- Fixed half of a quarter-turn lift: turning the handle must raise it 0.7 mm, click at both ends and stay there.
- Datum: handle axis, underside z = 0; angles anticlockwise from +x, seen from above.
- It rests on a dial 19 mm across.
- A quill passes through the middle, 9 mm across with two flats 7.2 mm apart that face ±x. The plate keeps it from turning.
- A post with a 4.012 mm end is pressed in at x = 0, y = -13 and stands up past the top.
- The handle's face is at z = 4.2 when down. Three pressed-in 3 mm steel balls reach 1.2 mm below it, on a 13 mm radius at -65, 45 and 155 degrees. They travel 90 degrees anticlockwise.
- Spring load on the balls: up to 52 N when down, plus 10 N per mm of lift. A hand may add 100 N.
- 200 a year, lightly greased.

Three small balls carry everything and slide rather than roll, so the tracks must be hard. I use 420 stainless: turned to 33 x 4 mm, tracks milled, hardened to 52 HRC, then the post hole ground.

Each track is cut with a 4 mm ball mill. Its 2 mm radius is larger than the ball's, so the ball runs on the floor. It starts in a notch 1.0 mm deep and ends in a detent 0.3 mm deep, which is the 0.7 mm lift. Between them a ramp goes from 0.65 to 0.1 mm deep. That is 0.55 mm over 20.4 mm of arc, about 1.5 degrees, so friction holds the handle anywhere on it. The ball must climb 0.35 mm out of the notch and 0.2 mm out of the detent; those are the clicks. At the crest the spring load peaks at 52 + 9 = 61 N.

The centre hole, 7.4 x 9.2 mm, gives the quill's flats 0.2 mm of room.

The part in CadQuery (millimetres):

```python
"""Cam plate."""

from math import cos, radians, sin
import cadquery as cq

DRIVE_D = 9
DRIVE_AF = 7.2
DRIVE_R = 1.75
POST_R = 13
HANDLE_D = 33
CAM_T = 4
LIFT, LIFT_TURN = 0.7, 90
BALL_R = 13
BALL_ANGLES = (-65, 45, 155)
NOTCH, DETENT, CREST = 0.35, 0.2, 0.1  # a ball sinks so far at the ramp's foot and at its top, which lies CREST under the face
TRACK_D = 4  # wider than the ball, which so runs on the floor and leaves its notch at 36 degrees
TRACK_DEPTH = CREST + DETENT + LIFT
PIN_D = 4
SLIP = 0.2
EDGE = 0.3


def polar(r, angle):
    return r * cos(radians(angle)), r * sin(radians(angle))


def pin(d, length, edge=EDGE):
    return cq.Workplane("XY").circle(d / 2).extrude(length).edges("%CIRCLE").chamfer(edge)


def ball_track():
    """A ramp over the handle's whole turn, with a detent at each end; z = 0 is the cam plate's face."""
    r, rise = TRACK_D / 2, TRACK_DEPTH - NOTCH - CREST
    foot = r - CREST - rise
    ramp = cq.Wire.makeHelix(rise * 360 / LIFT_TURN, rise, BALL_R, cq.Vector(0, 0, foot))
    track = (
        cq.Workplane(cq.Plane(origin=(BALL_R, 0, foot), xDir=(0, 0, 1), normal=(0, 1, 0)))
        .circle(r)
        .sweep(ramp, isFrenet=True)
    )
    detents = (
        cq.Workplane("XY")
        .pushPoints([(BALL_R, 0, r - TRACK_DEPTH), (*polar(BALL_R, LIFT_TURN), r - TRACK_DEPTH + LIFT)])
        .sphere(r)
    )
    return track.union(detents)


def drive_hole():
    return (
        cq.Workplane("XY")
        .rect(DRIVE_AF + SLIP, DRIVE_D + SLIP)
        .extrude(CAM_T)
        .edges("|Z")
        .fillet(DRIVE_R)
    )


track, hole = ball_track(), drive_hole()
cam = pin(HANDLE_D, CAM_T).cut(hole)
cam = cam.cut(cq.Workplane("XY").center(0, -POST_R).circle(PIN_D / 2).extrude(CAM_T))
for angle in BALL_ANGLES:
    cam = cam.cut(track.rotate((0, 0, 0), (0, 0, 1), angle).translate((0, 0, CAM_T)))

result = cam
```
